An outdoor robot's lower box has a side plate on each flank. Along the top of each plate runs a member that takes the suspension's push. Lengths are from the robot's middle, heights from the underside of the floor plate.

- Side plate: 8 mm thick and 648 mm long, with M6 threads 12.5 mm down, at 40, 160 and 290 mm both ways.
- Floor plate: lies on top, held by M6 screws at 95 and 265 mm both ways, 12.5 mm outside the side plate.
- Dampers: one at 206 mm both ways, on a bolt 12.5 mm down. Its 10 mm shoulder is 70 mm long, and the damper's sleeve takes the outer 45 mm. The bolt's head sits inside the side plate.
- Worst load: 1.2 kN upward from each damper, 27 mm outside this member.
- A lashing eye with an M6 × 13 stud at each end, at least 350 mm from the middle.
- Rain, grit and salt; 120 a year.

The damper bolt settles the section. Its 70 mm shoulder less the 45 mm sleeve leaves 25 mm, and a centre line 12.5 mm below the floor makes the height 25 mm as well. So I saw standard 25 mm square bar in 6061-T6, then drill, tap and anodise it.

The bolt pries in its hole with 1.2 kN × 39.5 mm = 47 N m about the bar's middle. Over 25 mm of length that presses with about 50 MPa, well below the alloy's yield. A tube's thin walls would carry it far worse, and would give the floor screws little thread.

The bar is 716 mm long, so each eye sits 358 mm out. The threads in its top and ends are 15 mm deep, enough for the eye's 13 mm stud. The six side screws pass through 6.6 mm holes, with heads sunk 7 mm so that nothing stands out of the bar.

The model, in build123d:

```python
"""Rail. The origin is the bar's middle, 12.5 mm below the floor plate; y runs along the bar, z up and x away from the side plate."""

from functools import cache
from build123d import *

PIVOT_Y = 40
SIDES = (1, -1)
RAIL, RAIL_Y = 25, 358
RAIL_SCREW_YS, FLOOR_SCREW_YS = (-290, -160, -PIVOT_Y, PIVOT_Y, 160, 290), (-265, -95, 95, 265)
RAIL_SINK_D, RAIL_SCREW_SINK = 11, 7
SHOCK_Y = 206
SHOCK_BOLT_D = 10
PITCH = {2.5: 0.45, 3: 0.5, 4: 0.7, 5: 0.8, 6: 1, 8: 1.25, 12: 1.75}
CLEAR = {2.5: 2.7, 3: 3.4, 4: 4.5, 5: 5.5, 6: 6.6, 8: 9}
UP = (Align.CENTER, Align.CENTER, Align.MIN)
CUT = Mode.SUBTRACT


def facing(at, way, across=None):
    """The place at a point whose z axis points the given way."""
    return Plane(at, x_dir=across, z_dir=way).location


def disc(d, z0, z1, mode=Mode.ADD):
    with Locations((0, 0, min(z0, z1))):
        Cylinder(d / 2, abs(z1 - z0), align=UP, mode=mode)


def tapped(m, depth):
    """A blind thread down from the current places, drilled three pitches deeper."""
    disc(m, 0, -depth, CUT)
    disc(m - PITCH[m], 0, -depth - 3 * PITCH[m], CUT)


RAIL_TOP_THREADS = [Pos(0, y, RAIL / 2) for y in FLOOR_SCREW_YS]
RAIL_END_THREADS = [facing((0, s * RAIL_Y, 0), (0, s, 0)) for s in SIDES]
RAIL_SIDE_HOLES = [facing((RAIL / 2, y, 0), (1, 0, 0)) for y in RAIL_SCREW_YS]
RAIL_SHOCK_HOLES = [facing((RAIL / 2, s * SHOCK_Y, 0), (1, 0, 0)) for s in SIDES]
BAR_THREAD = 15


@cache
def make_rail():
    with BuildPart() as rail:
        Box(RAIL, 2 * RAIL_Y, RAIL)
        with Locations(*RAIL_TOP_THREADS, *RAIL_END_THREADS):
            tapped(6, BAR_THREAD)
        with Locations(*RAIL_SIDE_HOLES):
            disc(CLEAR[6], 0, -RAIL, CUT)
            disc(RAIL_SINK_D, 0, -RAIL_SCREW_SINK, CUT)
        with Locations(*RAIL_SHOCK_HOLES):
            disc(SHOCK_BOLT_D, 0, -RAIL, CUT)
    return rail.part


result = make_rail()
```
